- Flap that shuts the oil supply of a fan clutch.
- Datum: shaft axis, x toward the bore.
- Seat: a flat steel plate, 2 mm thick, with a 6 mm bore at x 56.5. A through slot 7.5 mm wide, curved on radius 23.25 mm about the shaft axis, takes the rivets' heads, which are 5.3 mm across and stand 1.8 mm proud of the reed.
- Carrier: a steel armature, a ring of radius 15 to 33 mm with a tongue 8 mm wide to x 48. It lies on the reed's far side from the plate. Two 3 mm rivets at x 22.2, y ±7 join them.
- Room: a folded rim stands proud of the plate from radius 62.5 mm outward.
- Motion: lifts 1.7 mm at the bore, opened and shut by pulsed current.
- Load when shut: 1.3 bar of spun oil at 4,500 rpm, which is 3.6 N on the bore.
- Silicone oil, to 150 °C.
- 50,000 pieces a year.

The flap has to settle flat on its seat and spring back every time, so it is spring steel, 0.5 mm thick, blanked and tumbled to take off the burr.

At the rivets it is 24 mm wide, which leaves 5 mm from each hole's centre to the edge. It narrows to 8 mm at the tip. That covers the 6 mm bore with 1 mm to spare on every side, and the end at x 60.5 stays 2 mm short of the folded rim.

Beyond the armature's tongue 8.5 mm hangs free to the bore's centre. The oil's 3.6 N bends it with 31 N mm; on a section of 8 x 0.5 mm that is 92 MPa, with about 0.04 mm of sag. Spring steel carries that easily.

The corners are rounded, including those where the width changes.

The model, in CadQuery:

```python
"""Reed."""

import cadquery as cq

port_r = 56.5
reed_tip_r = 4
armature_r = 33
leaf_t = 0.5
leaf_w = 24
stop_x = 44
rivet_hole = 3.1
rivet_edge = 5
rivet_x = 22.2
rivet_y = 7


def mirrored(half):
    """Corners on one side of x, completed by their mirror image."""
    return [(x, -y) for x, y in half] + half[::-1]


reed = (
    cq.Workplane("XY")
    .polyline(mirrored([(rivet_x - rivet_edge, leaf_w / 2), (armature_r - 2, leaf_w / 2), (stop_x, reed_tip_r),
                        (port_r + reed_tip_r, reed_tip_r)]))
    .close()
    .extrude(leaf_t)
    .edges("|Z and (not <X) and (not >X)").fillet(8)
    .edges("|Z and <X").fillet(3)
    .edges("|Z and >X").fillet(3.5)
    .faces(">Z").workplane(origin=(0, 0, 0))
    .pushPoints([(rivet_x, -rivet_y), (rivet_x, rivet_y)])
    .hole(rivet_hole)
)

result = reed
```
